- Carries the gripper under a palletizing robot's wrist and turns with it.
- Datum: centre of the tool face, z up.
- Gripper side: ISO 9409-1-125-6-M10, with six M10 threads on a 125 mm circle, an 80 mm centring bore and a 10 mm dowel hole.
- Reducer side: output face at z 36, pilot 112 mm, six M10 threads on an 88 mm circle, one 6 mm dowel. The parts above that stand still begin at z 42.
- The reducer's grease must be reachable from the side.
- A small zero mark plate, 32 × 11 mm, is screwed to the rim.
- Load: 120 kg hanging, 950 N·m peak torque.
- Splash, dust and frequent gripper changes; 400 a year.

Two bolt circles only 18.5 mm apart in radius share one disc, and grippers come and go. C45 gives threads that last. The round faces and pilots are turned from both sides, then the holes are drilled; blackening protects the fits without building up on them.

The two sets of M10 holes are staggered by 30°. The reducer's screws go in from the tool side, with heads sunk 19 mm, so they end 9 mm below the tool face. Friction carries 950 N·m if each screw holds 950 / (6 × 0.15 × 0.044) = 24 kN, well within M10 of class 12.9.

The web between the 10 mm deep centring bore and the reducer's face is 26 mm thick. A 5 mm grease passage runs through it at z 29, above the ends of the tool threads, and is closed by an M6 plug. The plug seals with a bonded washer under a 13 mm collar. The rim there is round, at 72 mm radius, and falls away 0.3 mm at the collar's edge, which would let grease seep out, so the hole's mouth has a flat spot face, 14 mm across and 0.5 mm deep. A flat on the rim takes the mark plate.

CAD program (CadQuery, mm):

```python
"""Tool flange."""

import math
import cadquery as cq

UP = (0, 0, 1)
DOWN = (0, 0, -1)
FAR = (0, 1, 0)
REAR = (1, 0, 0)


def polar(r, angle):
    return r * math.cos(math.radians(angle)), r * math.sin(math.radians(angle))


def circle(r, count, start=0):
    return [polar(r, start + 360 * k / count) for k in range(count)]


def at_z(z, points):
    return [(x, y, z) for x, y in points]


EDGE = 0.5  # the chamfer on turned edges for which no other is given
PIN_PLAY = 0.02
FLANGE_D, FLANGE_WAIST, FLANGE_LIP, FLANGE_BORE, FLANGE_CIRCLE = 160, 144, 9, 80, 125  # ISO 9409-1-125-6-M10
FLANGE_TOP = 36
HUB_D, HUB_SCREW_R = 112, 44
MARK_FLAT, MARK_SIZE, MARK_Z, MARK_SCREWS = -70, (32, 11), FLANGE_TOP - 3, (-10, 10)


def turned(points):
    """A profile of (radius, z) corners revolved about z."""
    return cq.Workplane("XZ").polyline(points).close().revolve(360, (0, 0, 0), (0, 1, 0))


def drilled(body, places, way, *steps):
    """The body with blind holes along way: (diameter, depth) steps from the mouth, then the drill's point."""
    points, z = [(0, -1)], -1
    for d, depth in steps:
        points += [(d / 2, z), (d / 2, depth)]
        z = depth
    points.append((0, z + steps[-1][0] / 2 * math.tan(math.radians(20))))
    tool = turned(points).val()
    for at in places:
        body = body.cut(cq.Workplane(obj=tool.moved(cq.Plane(origin=at, normal=way).location)))
    return body


end, hub, bore = FLANGE_TOP + 4, HUB_D / 2 + PIN_PLAY, FLANGE_BORE / 2
part = turned([
    (FLANGE_D / 2 - 1, 0),
    (FLANGE_D / 2, 1),
    (FLANGE_D / 2, FLANGE_LIP - 1),
    (FLANGE_D / 2 - 1, FLANGE_LIP),
    (FLANGE_WAIST / 2, FLANGE_LIP),
    (FLANGE_WAIST / 2, end - 1),
    (FLANGE_WAIST / 2 - 1, end),
    (hub + EDGE, end),
    (hub, end - EDGE),
    (hub, FLANGE_TOP),
    (0, FLANGE_TOP),
    (0, 10),
    (bore, 10),
    (bore, 1),
    (bore + 1, 0),
])

# screws
part = (
    part.faces("<Z").workplane(origin=(0, 0, 0))
    .pushPoints(circle(HUB_SCREW_R, 6))
    .cboreHole(11, 17, 19)
)

# tool threads and tool dowel
part = drilled(part, at_z(0, circle(FLANGE_CIRCLE / 2, 6, 30)), UP, (10, 15), (8.5, 19.5))
part = drilled(part, [(FLANGE_CIRCLE / 2, 0, 0)], UP, (10, 12), (9.8, 14))

# grease, with a flat spot face for the plug's collar
part = drilled(part, [(0, -FLANGE_WAIST / 2, FLANGE_TOP - 7)], FAR, (14, 0.5), (6, 10), (5, FLANGE_WAIST / 2 - 10))
part = drilled(part, [(0, -16, FLANGE_TOP)], DOWN, (5, 6))

# reducer dowel
part = drilled(part, at_z(FLANGE_TOP, [polar(HUB_SCREW_R, 30)]), DOWN, (6, 10), (5.8, 12))

# zero plate
part = drilled(part, [(MARK_FLAT, y, MARK_Z) for y in MARK_SCREWS], REAR, (3, 8), (2.5, 9.5))

# the flat for the zero plate
flat = (
    cq.Workplane("XY", origin=(MARK_FLAT - 5, 0, MARK_Z - MARK_SIZE[1] / 2 - 0.5))
    .box(10, 60, 20, centered=(True, True, False))
)

result = part.cut(flat)
```
